- A servo's third gear needs its large wheel, which passes torque to the pinion shaft in its middle.
- Driven by a pinion of 7 teeth, module 0.3, 20°, profile shift +0.55, tip Ø2.88, on an axis 5.7 away. The ratio is 7:31.
- Its own shaft: hardened, with a ground seat Ø3.025, which starts at z = 0 and ends at z 1.1 under a shoulder of tooth ends, Ø3.84.
- Room: another wheel turns just below, its top at z −0.15; one above starts at z 1.25. On the same axis the shaft stands at z = 0 on the end of a faster, hardened pinion, tip Ø3.18. A shaft beside it leaves a radius of 4.9.
- Torque: 0.105 N m at stall, a third of it for long spells, in both directions.
- Backlash counts towards the servo's lost motion; thin the teeth by no more than 0.006 mm.
- Greased, with no later care. 5,000 a year.

At stall one tooth may carry the whole load on its tip: 0.105 N m/4.785 mm = 22 N. The tooth is 0.675 high and 0.43 thick at its root. On a face of 1.1 mm this gives 6 × 22 × 0.675/(1.1 × 0.43²) = 440 MPa, reversing. Brass would fail there, so the wheel is turned from 16MnCr5, hobbed and case-hardened.

The face uses the full 1.1 mm of the seat and stays 0.15 clear of the wheels below and above. The pinion under the shaft reaches 0.09 mm past the edge of the bore, so the wheel's underside may rub on it there; both are hardened and greased. The 31 teeth have a shift of −0.55 to match the pinion at 5.7 mm. The tip diameter is then 9.57, which leaves about 0.11 mm to the shaft beside it.

The bore is ground to 3.0 after hardening, since distortion would otherwise spoil both the press fit of 0.025 and the running of the teeth. A 0.1 chamfer on the upper side lets the wheel seat against the shoulder.

The part in build123d (millimetres):

```python
"""Third wheel."""

import math
from build123d import *

EDGE_BREAK = 0.1
STAGES = [(7, 26, 0.3, 0.06), (8, 30, 0.3, 0.03), (7, 31, 0.3, 0.02), (7, 23, 0.4, 0.02)]
PRESSURE_ANGLE = 20
SHIFT = 0.55
WHEEL_ADDENDUM = 1
DEDENDUM = 1.25
FACES = [0.5, 0.7, 1.1, 2]  # face widths of the four wheels
SEAT_D = [2.6, 2.4, 3]  # the wheels' round bores; the pinions' teeth are turned down to lands 0.025 larger, which are pressed in


def edges_at(part, z):
    return part.edges().filter_by(lambda e: abs(e.bounding_box().min.Z - z) + abs(e.bounding_box().max.Z - z) < 1e-4)


def rims(part, z, d):
    """The round edges of that diameter at that height."""
    return edges_at(part, z).filter_by(GeomType.CIRCLE).filter_by(lambda e: abs(2 * e.radius - d) < 1e-4)


def wheel_teeth(stage):
    _, teeth, module, thinning = STAGES[stage]
    return teeth, module, -SHIFT, module * (teeth - 2 * SHIFT + 2 * WHEEL_ADDENDUM), thinning


def toothed(teeth, module, shift, tip_d, thinning, angle=PRESSURE_ANGLE):
    """Outline of involute teeth, the first of them on +x."""
    alpha = math.radians(angle)
    base, root, tip = module * teeth / 2 * math.cos(alpha), module * (teeth / 2 - DEDENDUM + shift), tip_d / 2
    involute = lambda a: math.tan(a) - a
    thickness = math.pi / 2 + 2 * shift * math.tan(alpha) - thinning
    half = lambda r: thickness / teeth + involute(alpha) - involute(math.acos(min(base / r, 1)))
    polar = lambda r, a: (r * math.cos(a), r * math.sin(a))
    start = base if base > root + 0.1 * module else root
    radii = [start + (tip - start) * (k / 4) ** 1.5 for k in range(5)]
    pitch = 2 * math.pi / teeth
    with BuildSketch() as sketch:
        with BuildLine():
            for middle in (k * pitch for k in range(teeth)):
                for side in (-1, 1):
                    if start > root:
                        Line(polar(root, middle + side * half(root)), polar(start, middle + side * half(start)))
                    Spline([polar(r, middle + side * half(r)) for r in radii])
                ThreePointArc(polar(tip, middle - half(tip)), polar(tip, middle), polar(tip, middle + half(tip)))
                ThreePointArc(polar(root, middle + half(root)), polar(root, middle + pitch / 2), polar(root, middle + pitch - half(root)))
        make_face()
    return sketch.sketch


k = 2

with BuildPart() as wheel:
    extrude(toothed(*wheel_teeth(k)), FACES[k])
    Hole(SEAT_D[k] / 2)
    chamfer(rims(wheel, FACES[k], SEAT_D[k]), EDGE_BREAK)

result = wheel.part
```
